The tail of a 7.2 kg lawn robot rests on one swivelling roller. The roller is to be made of two identical pieces that meet in its middle; this is one of them.

- Datum: roller's middle plane and axis. The axis runs 40 mm above the lawn.
- Axle: fixed stainless rod, 8 mm, on which the roller turns without bearings.
- Retention: a washer 16 mm across, its inner face 22.4 mm from the middle, with a cross pin 12 mm long behind it at 25.25 mm.
- The rod's bent leg passes beside the roller, its near face 36 mm from the middle.
- Load: up to 71 N on the whole roller, at about 93 rpm, in mud and wet grass; up to 271 N for a moment, when the stop button above it is struck with 200 N.
- The roller must swivel on the spot without cutting the turf.
- Quantity: 40,000 pieces a year.

Wide and round-shouldered is what spares the turf, so each half is 24 mm wide and its outer edge has an 11 mm radius. The radius at the middle is 40 mm, set by the axle's height.

A solid roller would sink and warp in the mould. Splitting it in the middle opens the inside to the tool, which leaves 3 mm walls and six ribs of 1.4 mm between hub and rim. Three toes reach 2.5 mm into the other half and centre it while the rims are welded, which also shuts out mud. With rim and hub both flat in the same plane, the weld would have nothing to melt, and the hubs would keep the rims from being pressed together. So the rim's end has a raised ring 1 mm high and 2 mm wide at its root, from 37.5 to 39.5 mm radius. It is melted on a ring-shaped hot plate that clears the toes, then the halves are pressed together until the hubs meet, which sets the roller's width. The bead that this squeezes out on the tread is pared off flush, to spare the turf.

Polypropylene takes up no water and welds well. The bore is 8.3 mm at the outer end and slightly wider inside, for draft, so the roller runs on its two ends. The hub stops at 22 mm, 0.4 mm short of the washer, in a recess that shelters it.

The model, in CadQuery:

```python
"""Roller half."""

import math
import cadquery as cq

DRAFT = math.tan(math.radians(0.6))
ROLLER_D = 80
ROLLER_W = 48
ROD_D = 8
ROLLER_HUB = 22


def rib(points, thick, root, tip):
    """A rib in the XZ plane with an outline (x, z); it is thick at its tip, and grows toward its root."""
    half = lambda z: thick / 2 + (z - tip) * math.copysign(DRAFT, root - tip)
    sides = [cq.Wire.makePolygon([cq.Vector(x, s * half(z), z) for x, z in points], close=True) for s in (-1, 1)]
    return cq.Solid.makeLoft(sides, True)


r, w, t, bore = ROLLER_D / 2, ROLLER_W / 2, 3, ROD_D / 2 + 0.15
weld_ring = [(r - t + 0.5, 0), (r - t + 0.6, -1), (r - 0.6, -1), (r - 0.5, 0)]  # stock on the rim's end, melted down until the hubs meet
outer, inner = (r - 0.8, w - 1.5), (r - 0.8 - t, w - 1.5 - t)
section = (
    cq.Sketch()
    .polygon([(r, 0), outer, (16, w), (13, ROLLER_HUB), (bore + 0.5, ROLLER_HUB), (bore, ROLLER_HUB - 0.5), (bore + 0.2, 0), (bore + t, 0), (bore + t + 0.2, ROLLER_HUB - t),
              (14, ROLLER_HUB - t), (17, w - t), inner, (r - t, 0), *weld_ring, (r, 0)])
    .vertices(cq.selectors.NearestToPointSelector((*outer, 0)))
    .fillet(11)
    .reset()
    .vertices(cq.selectors.NearestToPointSelector((*inner, 0)))
    .fillet(11 - t)
    .reset()
)
half = cq.Workplane("XZ").placeSketch(section).revolve(360, (0, 0, 0), (0, 1, 0))

spoke = rib([(bore + 1.5, 1), (r - 1.5, 1), (r - 2.2, w - 12), (r - 5, w - 5.5), (r - 12, w - 2.6), (16.5, w - 1.5), (13.5, ROLLER_HUB - 1.5), (bore + 1.5, ROLLER_HUB - 1.5)], 1.4, w, 1)
half = half.union(cq.Workplane("XY").polarArray(0, 0, 360, 6).eachpoint(lambda loc: spoke.moved(loc)))

# toes that centre it in the other half
toe = rib([(r - t - 3, -2.5), (r - t - 0.8, -2.5), (r - t - 0.15, 0), (r - 1.5, 0), (r - 2.2, w - 12), (r - t - 3.4, w - 5)], 1.4, w, -2.5)
half = half.union(cq.Workplane("XY").polarArray(0, 30, 360, 3).eachpoint(lambda loc: toe.moved(loc)))

result = half
```
